Where a pool floor starts to slope, the nose of a cleaning robot would scrape before its wheels climb. Four small rollers under its corners take that contact.

Measured from the roller's axis, which lies 15 mm above a flat floor:
- The pin is 3 mm stainless, fixed at both ends in the base.
- The slot in the base is 8 mm wide, with a clear radius of 10 mm.
- The lowest edge of the base is 5 mm below the axis; the roller must touch well before it.
- On a flat floor the roller must stay at least 5 mm clear.
- Load: 60 N, if the robot is set down full of water with its nose on a step.
- It turns only now and then, in water with some grit.
- It must not mark a pool liner.
- Yearly need: 120,000.

The slot and the floor leave a narrow choice of diameter. At 18 mm the roller clears the slot by 1 mm, stays 6 mm above a flat floor and reaches 4 mm below the lowest edge of the base.

It is 7 mm wide, which leaves 0.5 mm on each side for grit to wash out. The bore is 3.3 mm, loose enough to turn when dirty. Under 60 N the bore sees 60 / (3 × 6.4) = 3 N/mm², which PP carries without a bush.

A solid disc would cool slowly and sink, so it is cored from both sides. That leaves a hub and a rim of about 2 mm, joined by a 2 mm web. The two halves are alike, and a plain two-plate mould makes them.

The tread is crowned by 0.3 mm with rounded edges, so that no sharp corner meets the liner. The mould parts on the crown.

The model, in CadQuery:

```python
"""Roller. Along Z, about its middle; cored out from both sides."""

import cadquery as cq

LATCH_PIN_D = 3
ROLLER_D = 18
ROLLER_W = 7

r, bore, side, web = ROLLER_D / 2, LATCH_PIN_D / 2 + 0.15, ROLLER_W / 2, 1
half = [(bore + 0.04, side - 0.3), (bore + 0.35, side), (bore + 1.7, side), (bore + 1.8, web), (r - 2.2, web), (r - 2.1, side), (r - 0.3, side)]

# A half section (radius, z) revolved about Z.
roller = (
    cq.Workplane("XZ")
    .polyline([(bore, 0), *half, (r, 0), *[(u, -z) for u, z in half[::-1]]])
    .close()
    .revolve(360, (0, 0), (0, 1))
)

# Round the rim's two outer edges, next in radius to the crown at r.
roller = roller.edges(cq.selectors.RadiusNthSelector(-2)).fillet(1.4)

result = roller
```
